- Deck joining a small drone's parts. Datum: centre of the motors, y forward.
- Motors hang below at (±30.75, ±30.75): three M1.4 on a 6.6 mm circle, free shaft end. Each lifts 1.2 N.
- Boards hang on M2 countersunk screws 18.03 mm out on both axes.
- Cage and canopy: M2 at (±27.3, 0), (0, −33.4) countersunk, and (±9.6, 33); 1.3 mm pegs at (±12.5, −5). A 3.48 mm press nut at (0, 30.75).
- Camera dampers: 3.4 mm necks, 2 mm long, at (±12, 53.5) and (±4.5, 37.3). A camera 17 mm wide floats between the front pair.
- A 19 x 32 x 0.5 mm battery pad, centred at y = 11, stands 0.2 mm proud.
- Power and camera leads pass down at y = 23.7.
- Wire guides clip round the diagonal arms 32.4 to 35.2 mm out, flush on top.
- Cage ears at x = ±6.75, y = −47 locate the tail.
- 15,000 a year; low cost counts.

The damper necks fix the thickness at 2 mm. I mill the plate from phenolic laminate, which is far cheaper than carbon/epoxy but much softer, so arm vibration must be tested before the plate is cleared to fly.

Large windows leave two struts to each motor. The inner one is 4.5 mm wide: alone, it sees 1.2 N x 27 mm / 3.0 mm³ = 11 MPa at its root. The motor pads are hexagons with the screw holes turned toward corners, which keeps about 1 mm of sheet outside each hole.

The front is a fork with an 18.4 mm gap for the camera. The front damper eyes are 6.9 mm circles, trimmed by that gap, and keep the full thickness. A 0.3 mm recess sinks the battery pad's edge. Rebates 1.1 mm deep in the struts' upper edges take the guides' hooks, which end flush with the surface.

All countersinks, recesses and rebates open upward, so one set-up does everything. Inside corners have 1.1 mm radii for the cutter.

The model, in CadQuery:

```python
"""Main plate."""

import math
import cadquery as cq

MOTOR = 30.75  # from each centre line to a motor's axis: 87 across the diagonal
PLATE_T = 2
SIDES = (1, -1)
DIAGONALS = (45, 135, 225, 315)
M2_CLEAR = 2.2
M2_LOOSE = 2.4
SINK_D = 4.9
PYLON_X, TAIL_SCREW_Y = 27.3, -33.4
NOSE_SCREW_Y = MOTOR
KEEL_SCREW, NOSE_SCREW = (0, TAIL_SCREW_Y), (0, NOSE_SCREW_Y)
WING_SCREWS = [(side * PYLON_X, 0) for side in SIDES]
CANOPY_SCREWS = [(side * 9.6, 33) for side in SIDES]
PEGS = [(side * 12.5, -5) for side in SIDES]
STACK_R = 25.5 / math.sqrt(2)  # 25.5 x 25.5 flight board and video transmitter pattern, turned 45 degrees
STACK_SCREWS = [(STACK_R, 0), (0, STACK_R), (-STACK_R, 0), (0, -STACK_R)]
FORK_X = 9.2  # half the gap in which the camera floats
DECK = [(4.15, -50.1), (6.5, -47.75), (6.5, -45.9), (28.6, -33.8), (29.9, -26.7), (13.4, -10.2), (22, -4.7), (29.9, -3.6), (29.9, 3.6), (22, 4.7),
        (13.4, 10.2), (29.9, 26.7), (28.6, 34.1), (12.3, 42.3), (12.3, 52), (FORK_X, 52), (FORK_X, 39.8), (6.9, 39.8), (6.9, 41.5)]
DECK_HOLLOWS = [DECK[i] for i in (2, 5, 6, 9, 10, 16, 17)]
PRONG_X = DECK[13][0]  # the fork's outer flanks end in an inside corner at the deck and at the eye
REAR_WINDOW = [(11.7, -14.9), (5.5, -21), (7.3, -42.3), (25.5, -32.3), (26, -29.2)]
FRONT_WINDOW = [(12, 15.2), (26, 29.2), (25.6, 32.4), (12, 39.2), (12, 30.8), (10, 28.8), (10, 17.2)]
LEAD_SLOT, LEAD_SLOT_Y = (7.6, 3.8), 23.7  # ahead of the battery: passes two 20 AWG power leads and the camera's lead into the cage
RECESS, RECESS_DEPTH = (20.8, 32.6), 0.3  # sinks the battery pad's edge, so that a pack rides over it
MOTOR_PAD_R = 5.3
MOTOR_PCD, MOTOR_HOLE, SHAFT_HOLE = 6.6, 1.5, 2.6  # 1103 motor: three M1.4 on a 6.6 circle
INNER_R, OUTER_R = 1.1, 0.8
GUIDE_TO = 35.2
STRUT_W = (REAR_WINDOW[0][0] + REAR_WINDOW[0][1] - DECK[5][0] - DECK[5][1]) / -math.sqrt(2)
HOOK_L = 2.8
REBATE, REBATE_DEPTH, REBATE_R = 0.45, 1.1, 1  # in the strut's upper edges: they take the barbs and locate the guide
BATTERY_PAD_Y = 11
FRONT_DAMPERS = [(side * 12, 53.5) for side in SIDES]
REAR_DAMPERS = [(side * 4.5, 37.3) for side in SIDES]  # the camera's lead runs back between them
DAMPERS = FRONT_DAMPERS + REAR_DAMPERS
NECK_D = 3.4
EYE_R = 3.45  # the plate's eyes keep its full thickness


def whole(half):
    """An outline from its right half."""
    return [*half, *[(-x, y) for x, y in reversed(half)]]


def from_motor(edge):
    """The distance of an upright edge from the nearest motor's axis."""
    spot = edge.Center()
    return math.hypot(abs(spot.x) - MOTOR, abs(spot.y) - MOTOR)


def is_hollow(edge):
    """Whether an upright edge of the outline is an inside corner."""
    x, y = abs(edge.Center().x), edge.Center().y
    return (abs(x - PRONG_X) < 1e-3
            or from_motor(edge) < MOTOR_PAD_R - 1e-3
            or any(math.hypot(x - u, y - v) < 1e-3 for u, v in DECK_HOLLOWS))


def is_window_corner(edge):
    """Whether an upright edge of the front window is to be rounded."""
    x, y = FRONT_WINDOW[4]
    return math.hypot(edge.Center().x - x, edge.Center().y - y) > 1e-3


def plate_blank():
    pads = (
        cq.Workplane("XY")
        .polarArray(MOTOR * math.sqrt(2), DIAGONALS[0], 360, 4)
        .polygon(6, 2 * MOTOR_PAD_R)
        .extrude(PLATE_T)
    )
    eyes = cq.Workplane("XY").pushPoints(FRONT_DAMPERS).circle(EYE_R).extrude(PLATE_T)
    gap = cq.Workplane("XY").center(0, FRONT_DAMPERS[0][1]).rect(2 * FORK_X, 2 * EYE_R).extrude(PLATE_T)
    blank = (
        cq.Workplane("XY")
        .polyline(whole(DECK)).close()
        .extrude(PLATE_T)
        .union(pads)
        .union(eyes)
        .cut(gap)
    )
    blank = blank.edges("|Z").filter(is_hollow).fillet(INNER_R)
    blank = blank.edges("|Z").filter(lambda e: abs(from_motor(e) - MOTOR_PAD_R) < 1e-3).fillet(OUTER_R)

    rear = cq.Workplane("XY").polyline(REAR_WINDOW).close().extrude(PLATE_T).edges("|Z").fillet(INNER_R)
    front = (
        cq.Workplane("XY")
        .polyline(FRONT_WINDOW).close()
        .extrude(PLATE_T)
        .edges("|Z").filter(is_window_corner).fillet(INNER_R)
    )
    for window in (rear, front):
        blank = blank.cut(window).cut(window.mirror("YZ"))
    lead_slot = (
        cq.Workplane("XY")
        .center(0, LEAD_SLOT_Y)
        .rect(*LEAD_SLOT)
        .extrude(PLATE_T)
        .edges("|Z").fillet(INNER_R)
    )
    return blank.cut(lead_slot)


def rebate_spots():
    """The middles of the two cuts in a strut that lies along x."""
    return [(GUIDE_TO - HOOK_L / 2, side * (STRUT_W / 2 - REBATE + REBATE_R)) for side in SIDES]


def polar(radius, angle):
    return radius * math.cos(math.radians(angle)), radius * math.sin(math.radians(angle))


motor_axes = [polar(MOTOR * math.sqrt(2), angle) for angle in DIAGONALS]
motor_screws = [
    (x + dx, y + dy)
    for (x, y), angle in zip(motor_axes, DIAGONALS)
    for dx, dy in [polar(MOTOR_PCD / 2, angle + turn) for turn in (0, 120, 240)]
]

plate = (
    plate_blank()
    .faces(">Z").workplane(origin=(0, 0, 0)).tag("top")
    .pushPoints(motor_axes).hole(SHAFT_HOLE)
    .workplaneFromTagged("top")
    .pushPoints(motor_screws + PEGS).hole(MOTOR_HOLE)
    .workplaneFromTagged("top")
    .pushPoints([*STACK_SCREWS, KEEL_SCREW]).cskHole(M2_CLEAR, SINK_D, 90)
    .workplaneFromTagged("top")
    .pushPoints(WING_SCREWS + CANOPY_SCREWS).hole(M2_LOOSE)
    .workplaneFromTagged("top")
    .pushPoints([*DAMPERS, NOSE_SCREW]).hole(NECK_D)
)

recess = (
    cq.Workplane("XY", origin=(0, BATTERY_PAD_Y, PLATE_T))
    .rect(*RECESS)
    .extrude(-RECESS_DEPTH)
    .edges("|Z").fillet(INNER_R)
)
plate = plate.cut(recess)

rebates = (
    cq.Workplane("XY", origin=(0, 0, PLATE_T))
    .pushPoints(rebate_spots())
    .slot2D(HOOK_L + 2 * REBATE_R, 2 * REBATE_R)
    .extrude(-REBATE_DEPTH)
)
for angle in DIAGONALS:
    plate = plate.cut(rebates.rotate((0, 0, 0), (0, 0, 1), angle))

result = plate
```
